- A male contact on a circuit board. It takes either one push-on receptacle for a 6.3 x 0.8 mm tab or two for 2.8 x 0.8 mm (IEC 61210).
- Datum: the top of a plastic deck, 2.4 mm thick, with a slot 0.85 x 6.1 mm through it.
- Board: top face 6.4 mm below the datum, with a 1.7 mm plated hole centred under the slot. Tails end 3.4 mm below that face.
- Neighbouring tabs stand 5 mm away, face to face.
- Receptacles go on and off by hand with about 20 N. Some are stiff springs that need a lead-in.
- It must hold in the deck until soldered. Current is a few milliamps.
- 140,000 a year.

The standard fixes the blade, 6.3 x 0.8 mm. A slit of 0.7 mm down its middle leaves two prongs of exactly 2.8 mm, so one tab serves both receptacles. The blade is 8 mm long.

Flat brass strip, blanked and tinned, needs no bends. Below the blade a 7.6 mm shoulder, 1 mm high, sits on the deck and takes the push. The 6 mm shank carries barbs 6.4 mm across, which bite 0.15 mm a side within the deck. It then narrows to a 1.2 mm tail, whose 1.44 mm diagonal enters the 1.7 mm hole.

The prongs' corners are cut back 0.8 mm. Both faces are ground to a 0.4 mm tip over the last 1 mm, so the blade opens a stiff receptacle gradually. Each prong also has a 1.1 mm eye.

The model, in CadQuery:

```python
"""Tab."""

import cadquery as cq

BARB, BARB_L = 0.2, 0.8  # on both edges of a leg; they bite into the ends of its slot
TAIL = 3.4  # solder tails, below the board's top
SELECTOR_H = 6.4
TAB_W, TAB_T, TAB_L, TAB_SPLIT, TAB_LEAD_IN = 6.3, 0.8, 8, 0.7, 0.8
TAB_TIP, TAB_BEVEL = 0.4, 1  # both faces taper to the tip, which opens the receptacle
TAB_EYE = 1.1
TAB_EYE_Z = 6.4
TAB_SHOULDER, TAB_SHANK, TAB_BARB, TAB_TAIL = (7.6, 1), (6, 4), 1.4, 1.2  # shank, barb and tail

(wide, seat), (shank, deep) = TAB_SHOULDER, TAB_SHANK
top, end = seat + TAB_L, -SELECTOR_H - TAIL

blank = (
    cq.Workplane("YZ")
    .polyline([
        (0, end), (TAB_TAIL / 2, end), (TAB_TAIL / 2, -deep - 1), (shank / 2, -deep),
        (shank / 2, -TAB_BARB - BARB_L), (shank / 2 + BARB, -TAB_BARB), (shank / 2, -TAB_BARB),
        (shank / 2, 0), (wide / 2, 0), (wide / 2, seat), (TAB_W / 2, seat),
        (TAB_W / 2, top - TAB_LEAD_IN), (TAB_W / 2 - TAB_LEAD_IN, top),
        (TAB_SPLIT / 2 + TAB_LEAD_IN, top), (TAB_SPLIT / 2, top - TAB_LEAD_IN),
        (TAB_SPLIT / 2, 2 * seat), (0, 2 * seat),
    ])
    .mirrorY()
    .extrude(TAB_T / 2, both=True)
)
eye_y = (TAB_W + TAB_SPLIT) / 4
eyes = (
    cq.Workplane("YZ")
    .pushPoints([(-eye_y, TAB_EYE_Z), (eye_y, TAB_EYE_Z)])
    .circle(TAB_EYE / 2)
    .extrude(TAB_T, both=True)
)
bevel = (
    cq.Workplane("XZ")
    .polyline([(TAB_TIP / 2, top), (TAB_T / 2, top - TAB_BEVEL), (TAB_T / 2, top)])
    .close()
    .extrude(TAB_W, both=True)
)

result = blank.cut(eyes).cut(bevel).cut(bevel.mirror("YZ"))
```
